Where the inlet casting leaves a robot's rear cover, the cover has an oversized opening, because it is lowered over the casting. We want that gap made smaller, to keep out hose grit and stones.

Take the casting's axis as zero. Its neck is 98 mm in diameter. The opening is 108 mm wide, round at the top and open downward, to the cover's lower edge 70 mm below the axis. Outside the cover's face there are only 3.5 mm before the casting widens to 115 mm. The cover's face is 128 mm wide and reaches 66 mm above the axis. It has two M3 threads at 51 mm either side and 52 mm up.

The piece must go on and come off with the casting in place. It must not touch the neck, which moves a little against the cover. There is no load beyond spray. 200 a year.

Since the casting stays in place, a closed ring could never pass its 115 mm collar. An arch, open at the bottom, would drop over the neck from above, but under the neck it would leave 21 mm open, down to the cover's lower edge and over the opening's whole width, and stones would get in. The plate is therefore split on its centre line into two halves, which slide in from either side behind the collar.

Between them is a full circle of 103 mm. That leaves 2.5 mm to the neck all round, half of the cover's own gap, and still no contact. Outside the pair is 126 mm wide, 1 mm inside each edge of the cover's face, and reaches from 69 mm below the axis, 1 mm short of the cover's lower edge, to 61 mm above. The halves stay 1 mm apart, so that paint and the screws' play don't make them clash.

On one screw a half could swing against the neck, so each needs a second. The cover's designer is asked for two more M3 threads, 59 mm either side and 60 mm down. Both halves are the same part, turned over for the other side, so 400 a year are cut.

It is laser cut from 1.52 mm DC01 sheet, which leaves over 1 mm to the widening casting. Tumbling takes the sharp edges off before paint. In each half two 3.4 mm holes match the cover's threads, well outside the collar, so a key reaches the screws.

The part in CadQuery (millimetres):

```python
"""Neck plate, one half of two: the other is the same, turned over. Narrows the cover's opening round the casting's neck. Y is up, Z points away from the cover."""

import cadquery as cq

CLEAR = {3: 3.4, 4: 4.5, 5: 5.5, 6: 6.6, 8: 9, 10: 11, 12: 13.5}  # ISO 273 clearance holes
HUMP_HALF = 64
NECK_SCREWS = [(51, 52), (59, -60)]  # of this half

NECK_T = 1.52
SEAM_GAP = 1  # between the halves

plate = (
    cq.Workplane("XY")
    .box(HUMP_HALF - 1 - SEAM_GAP / 2, 61 + 69, NECK_T, centered=False)
    .translate((SEAM_GAP / 2, -69, 0))  # the half on +X
    .edges("|Z and >X")
    .fillet(3)
)
plate = plate.cut(cq.Workplane("XY").circle(103 / 2).extrude(NECK_T))
plate = plate.cut(cq.Workplane("XY").pushPoints(NECK_SCREWS).circle(CLEAR[3] / 2).extrude(NECK_T))

result = plate
```
